- Bearing between a trolley's rocking axle beam and the pin on which it rocks.
- The pin is hardened and ground to 79.95 mm. Grease comes out at both sides of its middle.
- The beam is steel, 126 mm long along the pin and 150 mm high. Its bore is made to suit the bush, with at least 30 mm of metal above and below.
- Fixed walls stand 1 mm from each end of the beam.
- Load: 408 kN, upward on the pin's underside. This is half of the 817 kN that the trolley's jack gives at 260 bar, midway between the two axles.
- Motion: ±3°, slow and seldom.
- Water and salt can reach the ends. 20 a year.

Small, slow swings under a heavy load never build an oil film, so the bush has to live with boundary lubrication. Phosphor bronze on a hardened pin does so with grease. It also resists salt water.

The length is the beam's full 126 mm. Less the chamfers, the pressure is 408 kN / (80 × 124) = 41 MPa, which phosphor bronze bears in swings so slow and seldom. The ends stay flush with the beam, so the 1 mm gaps to the walls remain.

The outside is 88.05 mm, for an 88 mm bore with 0.05 mm of press. That leaves 31 mm of beam above and below. The wall is just under 4 mm, enough to turn and press in without collapse.

The inside is turned to 80.15 mm. This gives 0.2 mm on the pin before pressing, and the press fit closes part of it. Chamfers of 1 mm lead in both bush and pin. It is turned from bronze tube, which wastes little metal.

The part in CadQuery (millimetres):

```python
"""Rocker bush."""

import cadquery as cq

PRESS = 0.05
ROCKER_W = 126
ROCKER_PIN_D = 80
ROCKER_BUSH_D = 88

outer = ROCKER_BUSH_D + PRESS
bore = ROCKER_PIN_D + 0.15
length = ROCKER_W
lead_in = 1

result = (
    cq.Workplane("XY")
    .circle(outer / 2)
    .circle(bore / 2)
    .extrude(length)
    .faces("<Z or >Z")
    .edges()
    .chamfer(lead_in)
)
```
